Please design the rail that joins the front and rear cross frames of a spraying drone, one on each side of the tank. We need 40,000 a year, and one part should fit either side.

Datum: the rail's centre line at the front frame. The frames' faces are vertical and 590 mm apart, and the rear joint lies 76 mm higher. Each frame has 6.6 mm holes 18 mm above and below the centre line.

On a plane 23 mm above the centre line sit a load cell (5.4 mm holes at 325 and 339 mm along the rail) and the battery bin (6.2 mm holes at 455 and 555 mm). A clip on the outer side has 5.5 mm holes at 300 mm, 18 mm low, and at 311 mm, 18 mm high.

A harness 18 mm across must run from frame to frame, protected. Rotor lift bends the rail downward in its middle with up to 317 N m. Expect fertiliser mist.

The section is constant and the harness needs a tunnel, so I extrude it in 6061-T6, 22 by 46 mm with 1.6 mm walls. Those walls are too thin for threads. A solid spine, 9 mm wide and 10 mm deep, therefore runs along the top and bottom. Each spine takes an M6 thread in both ends, in line with the frames' holes, and an M5 thread for the clip. The upper one also takes the M5 threads for the load cell and bin. Between the spines, 18.8 by 26 mm stays free for the harness.

Both ends are sawn at 7.3 degrees, the rail's slope, so that they meet the vertical frames flat. The clip's threads go right through, which lets one rail serve both sides.

At the lower cross hole the net second moment is about 77,300 mm⁴ and the far edge lies 26.7 mm away: 317,000 × 26.7 / 77,300 = 110 MPa, against 276 MPa yield. Powder coating keeps the mist off the outside, but hardly reaches into the tunnel, and the clip's two threads stay open on the rail's inner side. Plastic plugs for M5 threads must close them there once the rail's side is chosen.

CAD program (build123d, mm):

```python
"""Side rail."""

import math
from collections import namedtuple
from build123d import *

SIDES = (1, -1)
X, Y, Z = Vector(1, 0, 0), Vector(0, 1, 0), Vector(0, 0, 1)
STOW_Y = -30
STOW_TILT = 10
FRONT_Y, FRONT_Z, REAR_Y, REAR_Z = -333, 482, 257, 558
RAIL_X, RAIL_W, RAIL_H, RAIL_WALL, RAIL_SPINE, RAIL_SCREW, RAIL_DROP = 156, 22, 46, 1.6, 10, 18, 3
RAIL_SLOPE = math.degrees(math.atan2(REAR_Z - FRONT_Z, REAR_Y - FRONT_Y))
RAIL_L = math.hypot(REAR_Y - FRONT_Y, REAR_Z - FRONT_Z)
CELL_AT = 355
BIN_SCREWS = (455, 555)
CELL_SCREWS = (-30, -16)
CUT = Mode.SUBTRACT
PITCH = {3: 0.5, 4: 0.7, 5: 0.8, 6: 1, 8: 1.25, 12: 1, 32: 1.5}
Hole = namedtuple("Hole", "at along d depth kind fine", defaults=["drilled", None])  # drilled, reamed, faced or tapped; fine: another pitch


def sin(angle):
    return math.sin(math.radians(angle))


def cos(angle):
    return math.cos(math.radians(angle))


def tan(angle):
    return math.tan(math.radians(angle))


def at(place, *point):
    return (place * Pos(*point)).position


def aimed(point, direction):
    return Plane(point, z_dir=direction).location


DECK = Pos(0, FRONT_Y, FRONT_Z - RAIL_DROP) * Rot(RAIL_SLOPE, 0, 0)  # y runs up the rails


def outline(points, plane=Plane.XY, r=0, where=lambda corner: True):
    with BuildSketch(plane) as sketch:
        Polygon(*points, align=None)
        if r:
            fillet(sketch.vertices().filter_by(where), r)
    return sketch.sketch


def oblong(w, h, r, plane=Plane.XY):
    with BuildSketch(plane) as sketch:
        RectangleRounded(w, h, r) if r else Rectangle(w, h)
    return sketch.sketch


def both_sides(points):
    """Closes the right half of an outline with its mirror image."""
    return [*points, *[(-x, y) for x, y in reversed(points)]]


def tap_drill(hole):
    """Diameter and depth of the drilled hole under a thread."""
    pitch = hole.fine or PITCH[hole.d]
    return hole.d - pitch, hole.depth + 2 * pitch


def drill(holes):
    cutters = []
    for hole in holes:
        profile = [(0, 0), (hole.d / 2, 0), (hole.d / 2, hole.depth), (0, hole.depth)]
        if hole.kind == "tapped":
            d, depth = tap_drill(hole)
            profile[3:] = [(d / 2, hole.depth), (d / 2, depth), (0, depth + 0.3 * d)]
        cutters.append(aimed(hole.at, hole.along) * Solid.revolve(outline(profile, Plane.XZ).face(), 360, Axis.Z))
    add(cutters, mode=CUT)


def rail_hollow():
    """Two spines take the screws, and the rear harness runs between them."""
    x, z, spine = RAIL_W / 2 - RAIL_WALL, RAIL_H / 2 - RAIL_WALL, RAIL_H / 2 - RAIL_SPINE
    return both_sides([(4.5, -spine), (4.5, -z), (x, -z), (x, z), (4.5, z), (4.5, spine)])


def rail_holes():
    """The stow clip's holes go right through, so that a rail fits either side."""
    ends = [Hole((0, run + z * tan(RAIL_SLOPE) - along, z), Y * along, 6, 19, "tapped") for run, along in ((0, 1), (RAIL_L, -1)) for z in (-RAIL_SCREW, RAIL_SCREW)]
    clip = (DECK * Pos(RAIL_X, 0)).inverse() * stow_place(1)
    across = [Hole(at(clip, 0, side * STOW_SCREW), -X, 5, RAIL_W + 2, "tapped") for side in SIDES]
    return ends + across + [Hole((0, y, RAIL_H / 2), -Z, 5, RAIL_SPINE + 2, "tapped") for y in (*[CELL_AT + s for s in CELL_SCREWS], *BIN_SCREWS)]


def stow_place(side):
    """On the rail's outer face, across the folded arms: x outward, y up."""
    run = (STOW_Y - FRONT_Y) / cos(RAIL_SLOPE)
    return Pos(at(DECK, side * (RAIL_X + RAIL_W / 2), run, 0)) * Rot(90 - STOW_TILT, 0, 0) * Rot(0, 90 - 90 * side, 0)


STOW_SCREW = RAIL_SCREW / cos(RAIL_SLOPE + STOW_TILT)

with BuildPart() as rail:
    extrude(oblong(RAIL_W, RAIL_H, 0, Plane.XZ.offset(10)), -RAIL_L - 20)
    extrude(outline(rail_hollow(), Plane.XZ.offset(10)), -RAIL_L - 20, mode=CUT)
    for run, keep in ((0, Keep.TOP), (RAIL_L, Keep.BOTTOM)):
        split(bisect_by=Plane((0, run, 0), z_dir=(0, cos(RAIL_SLOPE), -sin(RAIL_SLOPE))), keep=keep)
    drill(rail_holes())

result = rail.part
```
